This removable cover closes the top of an outdoor drone over its battery and satellite receiver, keeps rain out and must let the receiver's signals through; 150 are needed a year. Taking the centre of the flat seam below it as datum (y to the rear), it lands on a 15 mm wide ledge whose outer outline is 185 mm wide and 310 mm long with cut corners, carrying a foam gasket 11.5 mm inside that outline that stands 1.1 mm proud, and four M3 threads at x ±32, y ±149. Beneath it the strapped battery, 140 mm wide at the seam and about 105 mm at its top, reaches 41.2 mm up between y −97 and 123, the receiver reaches 41.5 mm between y −127 and −100, and the cover carries no flight load.

Rain, radio signals and a large one-piece shape decide this cover. Sintered PA12 passes the satellite signals, which metal or carbon would block, and at 150 a year it avoids a 310 mm mould.

The walls are about 1.7 to 2 mm thick and lean inward to a crowned top 54.5 mm above the seam. The inner roof is at 51 mm, so battery strap and receiver keep more than 9 mm of air above them. Sideways it is closer: the receiver's front edge and the battery's rear corners clear the sloping walls by only 2 to 3 mm.

At the foot, a flange 15 mm wide and 1.8 mm thick turns inward. It covers the ledge and presses the gasket flat. Its outer edge is set back 1.4 mm over the first 0.8 mm, which leaves an even shadow line at the seam.

The screws sit in 7 mm wells that run down to 3 mm of solid nylon, so ordinary short M3 screws reach the ledge. Their holes are 4 mm, because large sintered pieces scatter in size. The top has a panel sunk by 2 mm and a notch at the rear.

The model, in build123d:

```python
"""Battery cover. The seam lies at z = 44 (SEAM_Z), so heights here are 44 more than those above the seam."""

import functools
from build123d import *

APOTHEM = 169
RIM_TOP = 21
SEAM_Z = 44
HUMP_TOP = 96
SKIN = 1.8
HUMP = [(21, 79, 110, 124), (33.5, 74, 100, 121), (46, 69, 91, 118), (58.5, 65, 85, 113), (71, 60, 79, 107), (83.5, 56, 70, 100), (96, 52, 59, 88)]  # height, half width at the ends and at the sides, half length of the sides
HUMP_FOOT_Y, HUMP_TOP_Y = 168.6, 125
CROWN, PANEL_INSET, PANEL_DEPTH = 2.5, 11, 2
NOTCH_W, NOTCH_FROM, NOTCH_DEPTH = 44, 108, 4
COVER_SCREWS = [(x, y) for y in (-149, 149) for x in (-32, 32)]
WELL_D, WELL_Z, SHELL_HOLE = 7, 47, 4  # the shells' screw holes are wide, as large sintered pieces scatter
LEDGE = 15
LOW = (Align.CENTER, Align.CENTER, Align.MIN)
CUT = Mode.SUBTRACT


def pillars(d, places, z0, z1, mode=Mode.ADD):
    with Locations(*[(x, y, min(z0, z1)) for x, y in places]):
        Cylinder(d / 2, abs(z1 - z0), align=LOW, mode=mode)


def holes(d, places, z0, z1):
    pillars(d, places, z0, z1, CUT)


def block(xs, ys, zs, r=0, mode=Mode.ADD):
    """A box between limits, with its upright edges rounded to r."""
    w, h = abs(xs[1] - xs[0]), abs(ys[1] - ys[0])
    with BuildSketch(Plane.XY.offset(min(zs))) as plan:
        with Locations((sum(xs) / 2, sum(ys) / 2)):
            RectangleRounded(w, h, r) if r else Rectangle(w, h)
    extrude(plan.sketch, abs(zs[1] - zs[0]), mode=mode)


def about(size, middle=0):
    return middle - size / 2, middle + size / 2


def outline(corners, plane=Plane.XY):
    """A face through corners (u, v) or (u, v, radius)."""
    twice_area = sum(p[0] * q[1] - q[0] * p[1] for p, q in zip(corners, corners[1:] + corners[:1]))
    corners = corners if twice_area > 0 else corners[::-1]
    with BuildSketch() as sketch:
        Polygon(*[c[:2] for c in corners], align=None)
        for u, v, r in (c for c in corners if len(c) == 3):
            fillet(sketch.vertices().sort_by_distance((u, v, 0))[0], r)
    return plane * sketch.sketch


def all_round(quarter):
    """Corners of one quarter, anticlockwise, mirrored into the other three."""
    half = quarter + [(-x, y, *r) for x, y, *r in quarter[::-1]]
    return half + [(-x, -y, *r) for x, y, *r in half]


def hump(z, inset=0, at=None):
    """The hump's plan at height z, drawn at that height or at another."""
    low, high = next(pair for pair in zip(HUMP, HUMP[1:]) if z <= pair[1][0])
    end, side, run = (a + (b - a) * (z - low[0]) / (high[0] - low[0]) for a, b in zip(low[1:], high[1:]))
    length = HUMP_FOOT_Y + (HUMP_TOP_Y - HUMP_FOOT_Y) * (z - RIM_TOP) / (HUMP_TOP - RIM_TOP)
    quarter = [(side - inset, run - inset / 5, 70 - inset), (end - inset * 0.7, length - inset, max(9 - inset / 2, 2))]
    return outline(all_round(quarter), Plane.XY.offset(z if at is None else at))


@functools.cache
def hump_solid(inset=0):
    with BuildPart() as solid:
        loft([hump(z, inset) for z, *_ in HUMP])
    return solid.part


top = HUMP_TOP + CROWN
with BuildPart() as room:
    add(hump_solid(SKIN * 1.25))
    block(about(2 * APOTHEM), about(2 * APOTHEM), (0, SEAM_Z + SKIN), mode=CUT)
    block(about(2 * APOTHEM), about(2 * APOTHEM), (top - PANEL_DEPTH - 1.5, top), mode=CUT)
    block(about(NOTCH_W + 4), (NOTCH_FROM - 2, APOTHEM), (top - NOTCH_DEPTH - 1.5, top), mode=CUT)
    pillars(WELL_D + 3, COVER_SCREWS, SEAM_Z, top, CUT)
with BuildPart() as cover:
    add(hump_solid())
    split(bisect_by=Plane.XY.offset(SEAM_Z + 0.8))
    extrude(hump(SEAM_Z, 1.4), 0.8)  # leaves the seam's shadow line
    loft([hump(HUMP_TOP), hump(HUMP_TOP, CROWN + 1, top)], ruled=True)
    loft([hump(HUMP_TOP, PANEL_INSET + 2, top - PANEL_DEPTH), hump(HUMP_TOP, PANEL_INSET - 2, top)], ruled=True, mode=CUT)
    block(about(NOTCH_W), (NOTCH_FROM, APOTHEM), (top - NOTCH_DEPTH, top), 4, CUT)
    add(room.part, mode=CUT)
    extrude(hump(SEAM_Z, LEDGE), SKIN + 0.5, mode=CUT)
    holes(WELL_D, COVER_SCREWS, WELL_Z, top)
    holes(SHELL_HOLE, COVER_SCREWS, SEAM_Z, WELL_Z)

result = cover.part
```
